- Closes the gear case of a reel drive and carries its gearmotor. It sets the 36 mm centre distance of two module 1 gears.
- Datum: the reel shaft's axis, x toward the motor, z up.
- Case rear face: x from -27.5 to 58, z ±27.5. It has M4 threads at x = -22 and 52, z = ±22, and 4 mm dowels standing out 6 mm at (25, -22) and (38, 22).
- Motor, 0.4 kg, outside at x = 36: pilot 22 x 2.5 mm, four M3 threads 7 mm deep on a 28 mm circle, at 45°.
- Its pinion is 30 mm across. An 18 mm hub behind the teeth ends 3 mm from the motor's face.
- A 16 mm clutch spring on the reel shaft runs out through the lid to nuts that are set from outside. The clutch disc, 40 mm across, turns 1 mm inside the case's rear face.
- Tooth force 23 N. 150 machines a year, one each.

The lid is really the motor's mount, so its accuracy lies in three places: two dowel holes and the motor's bore. They fix the 36 mm between the gears, and the mesh returns unchanged after every removal. The dowel holes are 4.02 mm, so the lid slides on and off by hand.

I mill it from 6061. The inner face is plain, because the clutch disc turns only 1 mm away.

The 22 mm bore centres the motor's pilot. At 6 mm thick, the lid takes the 2.5 mm pilot and 3 mm of the pinion's hub, with 0.5 mm between them. The 30 mm pinion can't pass that bore, so motor, lid and pinion come off as one unit. The four M3 screws go in from the gear side and are countersunk flush.

A 20 mm hole leaves 2 mm round the clutch spring, so the clutch is set without opening the case. Four 4.5 mm holes take the case screws.

The model, in OpenSCAD:

```openscad
// Gear case lid.

$fn = 96;

CLEARANCE_M3 = 3.4;
CLEARANCE_M4 = 4.5;
LEAD_IN = 0.5;
PRESS = 0.02;
ARM_H = 55;
MODULE = 1;
PINION_TEETH = 28;
CLUTCH_TEETH = 44;
PINION_X = MODULE * (PINION_TEETH + CLUTCH_TEETH) / 2;
CASE_X = [-ARM_H / 2, 58];
CASE_R = 6;
CASE_SCREWS = [for (x = [-22, 52], z = [-22, 22]) [x, z]];
CASE_DOWELS = [[25, -22], [38, 22]];
CASE_DOWEL = 4;
LID_T = 6;
LID_PASSAGE = 20;
GEAR_MOTOR_PCD = 28;
GEAR_MOTOR_BOSS = 22;
GEAR_MOTOR_SCREWS = [for (x = [-1, 1], z = [-1, 1]) [x, z] * GEAR_MOTOR_PCD / sqrt(8)];
eps = 0.01;

// Children at points (x, z) on the upright face at y = 0, their z pointing back.
module on_face(places) {
    for (p = places)
        translate([p[0], 0, p[1]])
            rotate([-90, 0, 0])
                children();
}

// A rectangle between the given edges, with rounded corners.
module patch(us, vs, r) {
    offset(r)
        translate([us[0] + r, vs[0] + r])
            square([us[1] - us[0] - 2 * r, vs[1] - vs[0] - 2 * r]);
}

// Holes through the lid.
module holes(d, points) {
    on_face(points)
        translate([0, 0, -eps])
            cylinder(d = d, h = LID_T + 2 * eps);
}

// Cones from d at the face to end_d at depth, run on by eps at both ends.
module cones(d, end_d, points, depth) {
    run = eps * (d - end_d) / depth;
    on_face(points)
        translate([0, 0, -eps])
            cylinder(d1 = d + run, d2 = end_d - run, h = depth + 2 * eps);
}

// Reamed or bored holes with a lead-in.
module seats(d, points) {
    holes(d, points);
    cones(d + 2 * LEAD_IN, d, points, LEAD_IN);
}

module countersunk(m, clearance, points) {
    holes(clearance, points);
    cones(2.24 * m, m, points, 0.62 * m);
}

module lid() {
    difference() {
        rotate([90, 0, 0])
            translate([0, 0, -LID_T])
                linear_extrude(LID_T)
                    patch(CASE_X, [-ARM_H / 2, ARM_H / 2], CASE_R);
        holes(LID_PASSAGE, [[0, 0]]);
        holes(GEAR_MOTOR_BOSS, [[PINION_X, 0]]);
        countersunk(3, CLEARANCE_M3, [for (p = GEAR_MOTOR_SCREWS) [PINION_X, 0] + p]);
        holes(CLEARANCE_M4, CASE_SCREWS);
        seats(CASE_DOWEL + PRESS, CASE_DOWELS);  // slides onto the m6 dowels
    }
}

lid();
```
